- Carries a track sprocket on the end of its drive shaft.
- Datum: the sprocket's inner face; "in" is toward the machine.
- Shaft: 25 mm, ending 2 mm out. Its 8 × 7 × 32 mm round-ended key stands 3 mm proud, centred 19 mm in.
- A spacer tube, 32 mm outside, ends 40 mm in and passes the clamp force to a bearing. An M10 end bolt with a 35 mm washer pulls from outside.
- Sprocket: 20 mm thick, 36.4 mm centre hole, four 11 mm holes on an 80 mm circle. It must come off without disturbing the shaft.
- A lip seal for a 40 mm running surface sits 30 to 37 mm in, at the mouth of the bearing housing.
- Track horns sweep everything outside 109 mm diameter from 4 to 20 mm in.
- Peak torque 180 N m, both ways; track pull 1.9 kN. Mud.
- 600 a year.

The key decides the material. At 180 N m it presses with 180 / 0.0125 = 14.4 kN on 24 × 3 mm of straight flank: 200 MPa. That is too near S235's yield, so the hub is C45.

The body is a 40 mm boss, which doubles as the seal's running surface and has a lead-in for the lip. It bears on the spacer at one end. At the other a 36 mm pilot stands 4 mm through the sprocket's face and centres it. The pilot ends 2 mm beyond the shaft, so the end washer clamps the hub and not the shaft. The 35 mm washer also passes through the sprocket's hole, so four bolts free the sprocket alone.

The flange is 104 mm across, which clears the horns by 2.5 mm, and 14 mm thick, for four tapped M10 holes. The torque puts 180 / 0.04 / 4 = 1.1 kN on each bolt and the track's pull 1.9 / 4 = 0.5 kN, so the worst one carries only 1.6 kN.

Pilot, face and bore are turned in one chucking so that the sprocket runs true; then the keyway is broached.

The part in FreeCAD (millimetres):

```python
"""Sprocket hub. z is the distance outward from the machine's middle; the datum, the sprocket's inner face, lies at z = 390."""

import math
import FreeCAD as App
import Part
from FreeCAD import Vector

KEY_8 = (8, 7, 4, 3.3)
GAUGE = 800
TRACK_Y = GAUGE / 2
SPROCKET_T = 20
SPROCKET_PCD = 80
SPROCKET_IN = TRACK_Y - SPROCKET_T / 2
HUB_START, HUB_BOSS_D, HUB_FLANGE_D, HUB_FLANGE_T, HUB_PILOT_D, HUB_PILOT = 350, 40, 104, 14, 36, 4
SHAFT_D = 25


def polar(radius, degrees):
    return radius * math.cos(math.radians(degrees)), radius * math.sin(math.radians(degrees))


def circle_of(diameter, count, start=0):
    return [polar(diameter / 2, start + k * 360 / count) for k in range(count)]


def drill(places, d, depth=40):
    """Holes along each place's z, so deep to both sides of it."""
    return [Part.makeCylinder(d / 2, 2 * depth, Vector(x, y, z - depth)) for x, y, z in places]


def lathe(profile):
    """Revolves (radius, z) points about z."""
    points = [Vector(r, 0, z) for r, z in profile]
    face = Part.Face(Part.makePolygon(points + points[:1]))
    return face.revolve(Vector(0, 0, 0), Vector(0, 0, 1), 360)


def keyway(shaft_d, key, z0, z1):
    """A hub's keyway, toward +x."""
    return Part.makeBox(shaft_d / 2 + key[3], key[0], z1 - z0, Vector(0, -key[0] / 2, z0))


boss, flange, pilot, bore = HUB_BOSS_D / 2, HUB_FLANGE_D / 2, HUB_PILOT_D / 2, SHAFT_D / 2
back, end = SPROCKET_IN - HUB_FLANGE_T, SPROCKET_IN + HUB_PILOT
hub = lathe([(bore, HUB_START), (boss - 1, HUB_START), (boss, HUB_START + 2), (boss, back), (flange - 0.5, back), (flange, back + 0.5), (flange, SPROCKET_IN - 0.5), (flange - 0.5, SPROCKET_IN),
             (pilot, SPROCKET_IN), (pilot, end - 0.5), (pilot - 0.5, end), (bore, end)])
hub = hub.cut(keyway(SHAFT_D, KEY_8, HUB_START, end))
hub = hub.cut(drill([(x, y, SPROCKET_IN) for x, y in circle_of(SPROCKET_PCD, 4)], 10))  # tapped M10

result = hub.removeSplitter()
Part.show(result)
```
